Hot air from a 2.9 kW resistor bank leaves its wall-hung cage through this panel, which also ties the two sides of the frame together.

Heights are measured down from the panel's outer face, depths from the wall.
- It fits between side members whose inner faces are 334 mm apart.
- The removable hood's front has its inner face at depth 178.5 mm.
- Rivets through the side members, 4 mm: 11 mm down, at depths 22, 72 and 108 mm.
- Hood screws, M5, enter each side 20 mm down, at depths 12 and 95 mm. They need threads here, reached from outside only.
- Live windings begin 33 mm down.
- No opening may pass a 12.5 mm ball.
- The surface may reach 200 °C.
- 1,500 a year.

A shallow tray does both jobs. It is 1.5 mm galvanised steel, punched flat, then folded on all four edges. It is 334 mm wide and reaches from 1.5 to 178 mm off the wall, so the hood's front clears it by 0.5 mm.

The side flanges are 28 mm deep, enough for the hood screws' clinch nuts at 20 mm and the rivets at 11 mm, and still short of the live windings. The nuts go into 6.4 mm holes. Front and rear lips of 10 mm stiffen the long edges. The flanges stop short of the corners so that the folds do not collide.

The 85 slots are 10 × 30 mm, in ten rows with alternate rows shifted. They give 25,500 mm² of outlet and stop the ball.

The model, in CadQuery:

```python
"""Top panel, drawn upside down: its outer face lies on z = 0 and z runs down into the cage.

The wall is the plane y = 0; depths from it run toward -y.
"""

import cadquery as cq

SHEET = 1.5
WIDTH = 340
DEPTH = 180
SLOT_L, SLOT_W, SLOT_PITCH = 30, 10, 33
SIDE_PITCH = 13
BORDER = 20
REAR_SCREW_Y, CARRIER_SCREW_Y = -12, -95
INSIDE_X = WIDTH / 2 - SHEET
PANEL_X, PANEL_FLANGE, PANEL_LIP = INSIDE_X - SHEET, 28, 10  # side flanges, front and rear lips
PANEL_REAR = -SHEET
PANEL_FRONT = SHEET + 0.5 - DEPTH
RIVET_HOLE = 4.1
RIVET_INSET, RAIL_RIVET_Y = 11, -22
STAGGER = 36
CLINCH_HOLE = 6.4
MID_Y = -DEPTH / 2
ROD_Y = (MID_Y - STAGGER / 2, MID_Y + STAGGER / 2)


def spaced(count, pitch):
    return [(i - (count - 1) / 2) * pitch for i in range(count)]


TOP_SLOTS = [(x, MID_Y + y) for i, y in enumerate(spaced(10, SIDE_PITCH)) for x in spaced(8 + i % 2, SLOT_PITCH)]


def rounded_block(width, length, height, radius):
    """A block along Y, standing on the XY plane, with its two bottom edges along Y rounded."""
    return (
        cq.Workplane("XY")
        .box(width, length, height, centered=(True, True, False))
        .edges("|Y and <Z")
        .fillet(radius)
    )


def channel(width, length, leg, t):
    """A folded U along Y by its outside sizes; the inside radius is one thickness."""
    inside = rounded_block(width - 2 * t, length, leg, t).translate((0, 0, t))
    return rounded_block(width, length, leg, 2 * t).cut(inside)


panel_depth = PANEL_REAR - PANEL_FRONT
sides = channel(2 * PANEL_X, panel_depth - 4 * SHEET, PANEL_FLANGE, SHEET)
lips = channel(panel_depth, 2 * (PANEL_X - 2 * SHEET), PANEL_LIP, SHEET).rotate((0, 0, 0), (0, 0, 1), 90)
panel = sides.union(lips).translate((0, (PANEL_REAR + PANEL_FRONT) / 2, 0))

slots = cq.Workplane("XY").pushPoints(TOP_SLOTS).rect(SLOT_L, SLOT_W).extrude(SHEET)
clinch_holes = (
    cq.Workplane("YZ")
    .pushPoints([(REAR_SCREW_Y, BORDER), (CARRIER_SCREW_Y, BORDER)])
    .circle(CLINCH_HOLE / 2)
    .extrude(PANEL_X, both=True)
)
rivet_holes = (
    cq.Workplane("YZ")
    .pushPoints([(y, RIVET_INSET) for y in (RAIL_RIVET_Y, *ROD_Y)])
    .circle(RIVET_HOLE / 2)
    .extrude(PANEL_X, both=True)
)

result = panel.cut(slots).cut(clinch_holes).cut(rivet_holes)
```
